If the clamp of a microscope's focusing block is slackened by mistake, something must stop the block from dropping down its pillar. This part sits under the block on the 18.96 mm chromed pillar and is set by hand at any height. An M6 bolt with a 1.5 mm brass tip and a moulded knob, tightened to about 0.5 N·m, comes from the rear and must grip the pillar. The block and its load weigh 35 N and rest on the part with a flat underside bored 19 mm. Its height is lost from the block's travel, so 15 mm is the most allowed. Need: 3,000 a year, for indoor use.

A plain ring does this, turned from 6061-T6 bar. The 19 mm bore slides on the pillar with 0.04 mm of play.

The bolt sets the other sizes. An outside diameter of 33 mm leaves a 7 mm wall. Behind the bolt's tip about 5.5 mm of M6 thread is engaged, which does without a welded or pressed nut. A height of 12 mm leaves 3 mm of metal above and below the thread and stays inside the limit.

At 0.5 N·m the bolt presses 0.5 / (0.2 x 0.006) = 420 N. Friction at the tip and at the far side of the bore holds 2 x 0.15 x 420 = 126 N, over three times the weight. The round edges have 0.6 mm chamfers, so the bore starts easily on the pillar.

The model, in CadQuery:

```python
"""Safety collar."""

import cadquery as cq

PILLAR_D = 19
COLLAR_D = 33
COLLAR_H = 12
TAP = 6
TAP_DEPTH = 10

collar = (
    cq.Workplane("XY")
    .circle(COLLAR_D / 2)
    .circle(PILLAR_D / 2)
    .extrude(COLLAR_H)
    .edges("%CIRCLE")
    .chamfer(0.6)
)

# threads are plain at their major diameter
tapped = (
    cq.Workplane("XZ", origin=(0, COLLAR_D / 2, COLLAR_H / 2))
    .circle(TAP / 2)
    .extrude(TAP_DEPTH)
)

result = collar.cut(tapped)
```
